The carriage of a 300 mm belt stage carries 15 kg lying or 5 kg upright, centred 50 mm above its load face. Datum: the middle of that face; x along the rail.

- Rods: 8 mm, y ±16, z -18. Rail top: z -12.7.
- Rollers: four, 5 x 17 x 8, at y ±27.5, z -18, under 2.5 mm spacers. At +y they hang on eccentric bushes: shank 9.96, head 14.5 x 2, 10.7 long in all. Heads stay below the face.
- Belt clamps: one at each end, top at z -4.5, head 35 x 16, sliding 4 mm inward. An M4 at y 0, z -8.5 pulls each; two low-head M4 (7 x 2.8) at y ±13.5 lock it from above. A 20 x 5 grip plate lies outside each clamp.
- Bumpers: y ±11 to ±20, z -6.1 to -12.6. They must not strike the clamps.
- Payload: four M5, 71 x 64.
- Oil felts: two, 24 x 18 x 10, one glued in between the rollers on each side, against the rod, and oiled from above through the deck.
- Sensor flag: on the -y side, at x 41.5 or -41.5, held by two M3 at z -9 and -16.

Length at most 102. 3,000 a year.

The section is the same from end to end, an upside-down U over the rail, so I extrude it in 6061-T6 and saw it 98 mm long. The deck is 12 mm thick and the tunnel 42 mm wide.

Two troughs are milled up to z -11.5, where the spacers put the rollers level with the rods. The rollers' holes stand 46 mm apart. With 5 kg upright, 50 N x 68 mm / 46 mm is about 74 N on each pair. On one side the rollers screw into the deck. On the other, 10 mm holes take the bushes, with 2.3 mm counterbores that sink the heads by 0.3 mm.

The clamps slide in closed bays. Two 4.8 mm shoulders in front of each bay meet the bumpers, and a gate between them lets the grip plate through. Above the bays 4.5 mm of deck is left, and only 1.6 mm under the lock screws' heads, so their torque has to be limited.

The model, in FreeCAD:

```python
"""Carriage."""

import math
import FreeCAD as App
import Part
from FreeCAD import Vector

PITCH = {3: 0.5, 4: 0.7, 5: 0.8}
CORE = {3: 2.5, 4: 3.3, 5: 4.2}
CLEAR = {3: 3.4, 4: 4.5, 5: 5.5}
FLUTE_W = 1
CAR_L, CAR_W, CAR_H, CAR_R, CAR_EDGE_R, CAR_CHAMFER = 98, 78, 27, 2, 1, 1.5
TUNNEL_W, DECK_T = 42, 12
BAND_W, CAR_FLUTE_PITCH = 36, 6.5
CROSS_X, CROSS_W, CROSS_DEEP, CROSS_R, CROSS_HOLE_Y = 20.5, 10, 0.8, 2.5, 13
LOAD_HOLE, LOAD_TAP, OIL_HOLE = (35.5, 32), 10, (10, 28)  # M5; the inner four also feed the felts
ROLLER_X, ROLLER_Y = 23, 27.5
TROUGH_W, TROUGH_Z = 19, -11.5  # room for the rollers
BUSH_HEAD_T = 2
BUSH_SEAT_D = 15
BUSH_HOLE = 10
BUSH_SINK = 0.3  # the heads lie below the load face, so that the payload bears on the carriage alone
BUSH_SEAT_DEEP = BUSH_HEAD_T + BUSH_SINK
LOCK_X, LOCK_Y, LOCK_HEAD_W, LOCK_SINK, TAKE_UP = 40, 13.5, 8, 2.9, 4
GRIP_W = 20
GRIP_T = 5
DRAW_Z = -4
DRAW_TAP = 16
EAR_L = 16
CLAMP_W = 35
CLAMP_Z = -4.5
CLAMP_R = 3.5
CLAMP_PLAY = 0.2
BAY_X, SHOULDER_X = CAR_L / 2 - GRIP_T - EAR_L - TAKE_UP, CAR_L / 2 - GRIP_T + CLAMP_PLAY
FLAG_X = 41.5
FLAG_HOLES_Z, FLAG_TAP = (-9, -16), 6
SIDES = (-1, 1)


def slope(angle):
    return math.tan(math.radians(angle))


def corners(x, y):
    return [(i * x, j * y) for i in SIDES for j in SIDES]


def block(length, width, deep, x=0, y=0, top=0):
    """A box centred on x, y that reaches down from its top."""
    return Part.makeBox(length, width, deep, Vector(x - length / 2, y - width / 2, top - deep))


def rounded_block(length, width, r, deep, x=0, top=0):
    """A block with rounded upright edges."""
    box = block(length, width, deep, x, 0, top)
    return box.makeFillet(r, [e for e in box.Edges if e.BoundBox.ZLength > deep / 2])


def slot(length, width, deep, x, y, top=0):
    """A slot along X, with its length from centre to centre, that reaches down from its top."""
    r, a, b = width / 2, x - length / 2, x + length / 2
    outline = [
        Part.LineSegment(Vector(a, y - r, top), Vector(b, y - r, top)),
        Part.Arc(Vector(b, y - r, top), Vector(b + r, y, top), Vector(b, y + r, top)),
        Part.LineSegment(Vector(b, y + r, top), Vector(a, y + r, top)),
        Part.Arc(Vector(a, y + r, top), Vector(a - r, y, top), Vector(a, y - r, top)),
    ]
    return Part.Face(Part.Wire([c.toShape() for c in outline])).extrude(Vector(0, 0, -deep))


def bore(d, deep, x, y):
    return Part.makeCylinder(d / 2, deep, Vector(x, y, -deep))


def blind_hole(d, deep, core, run_out):
    """A tapped or reamed hole that points down Z, with the drill's run-out and point under it."""
    r, end = core / 2, deep + run_out
    points = [(0, 0), (0, -end - r / slope(59)), (r, -end), (r, -deep), (d / 2, -deep), (d / 2, 0), (0, 0)]
    profile = Part.Face(Part.makePolygon([Vector(u, 0, v) for u, v in points]))
    return profile.revolve(Vector(0, 0, 0), Vector(0, 0, 1), 360)


def blind_thread(d, deep):
    return blind_hole(d, deep, CORE[d], 3 * PITCH[d])


load_hole, draw_hole, flag_hole = blind_thread(5, LOAD_TAP), blind_thread(4, DRAW_TAP), blind_thread(3, FLAG_TAP)

# Bridge section with rounded long edges
carriage = block(CAR_L, CAR_W, CAR_H).cut(block(2 * CAR_L, TUNNEL_W, CAR_H, top=-DECK_T))
carriage = carriage.makeFillet(CAR_EDGE_R, [e for e in carriage.Edges if abs(e.Length - CAR_L) < 0.01])
carriage = carriage.common(rounded_block(CAR_L, CAR_W, CAR_R, CAR_H))

cuts = []
for i in (-1, 0, 1):
    cuts.append(Part.makeCylinder(FLUTE_W / 2, CAR_L + 2, Vector(-CAR_L / 2 - 1, i * CAR_FLUTE_PITCH, 0), Vector(1, 0, 0)))

# Chamfers on the ends, which run out at the fluted band
for x, y in corners(CAR_L / 2, BAND_W / 2 + CAR_CHAMFER):
    points = [(x - CAR_CHAMFER, 0), (x, -CAR_CHAMFER), (x + CAR_CHAMFER, 0), (x - CAR_CHAMFER, 0)]
    wedge = Part.Face(Part.makePolygon([Vector(u, y, v) for u, v in points]))
    cuts.append(wedge.extrude(Vector(0, math.copysign(CAR_W / 2, y), 0)))
    cuts.append(Part.makeCone(0, CAR_CHAMFER, CAR_CHAMFER, Vector(x, y, -CAR_CHAMFER)))

# Cross grooves
for s in SIDES:
    cuts.append(rounded_block(CROSS_W, BAND_W, CROSS_R, CROSS_DEEP, s * CROSS_X))

# Troughs for rollers and felts
for s in SIDES:
    cuts.append(slot(2 * ROLLER_X, TROUGH_W, CAR_H, 0, s * ROLLER_Y, TROUGH_Z))

# Bays in which the belt clamps slide, gates between the shoulders for the grips, and the slots of the lock screws
for s in SIDES:
    cuts.append(rounded_block(SHOULDER_X - BAY_X, CLAMP_W + 2 * CLAMP_PLAY, CLAMP_R, CAR_H,
                              s * (SHOULDER_X + BAY_X) / 2, CLAMP_Z))
    cuts.append(block(2 * GRIP_T, GRIP_W + 2 * CLAMP_PLAY, CAR_H, s * CAR_L / 2, 0, CLAMP_Z))
for width, deep in ((LOCK_HEAD_W, LOCK_SINK), (CLEAR[4], DECK_T)):
    for x, y in corners(LOCK_X - TAKE_UP / 2, LOCK_Y):
        cuts.append(slot(TAKE_UP, width, deep, x, y))

# Rollers: eccentric bushes at +y, M5 at -y
for s in SIDES:
    cuts.append(bore(BUSH_HOLE, DECK_T, s * ROLLER_X, ROLLER_Y))
    cuts.append(bore(BUSH_SEAT_D, BUSH_SEAT_DEEP, s * ROLLER_X, ROLLER_Y))
for x, y in [(s * ROLLER_X, -ROLLER_Y) for s in SIDES] + corners(*OIL_HOLE):
    cuts.append(bore(5, DECK_T, x, y))
for x, y in corners(CROSS_X, CROSS_HOLE_Y):
    cuts.append(bore(4, DECK_T, x, y))
for x, y in corners(*LOAD_HOLE):
    cuts.append(load_hole.translated(Vector(x, y, 0)))
for s in SIDES:
    place = App.Placement(Vector(s * BAY_X, 0, CLAMP_Z + DRAW_Z), App.Rotation(Vector(0, 1, 0), s * 90))
    cuts.append(draw_hole.transformed(place.toMatrix()))
    for z in FLAG_HOLES_Z:
        place = App.Placement(Vector(s * FLAG_X, -CAR_W / 2, z), App.Rotation(Vector(1, 0, 0), 90))
        cuts.append(flag_hole.transformed(place.toMatrix()))

for tool in cuts:
    carriage = carriage.cut(tool)

result = carriage.removeSplitter()
Part.show(result)
```
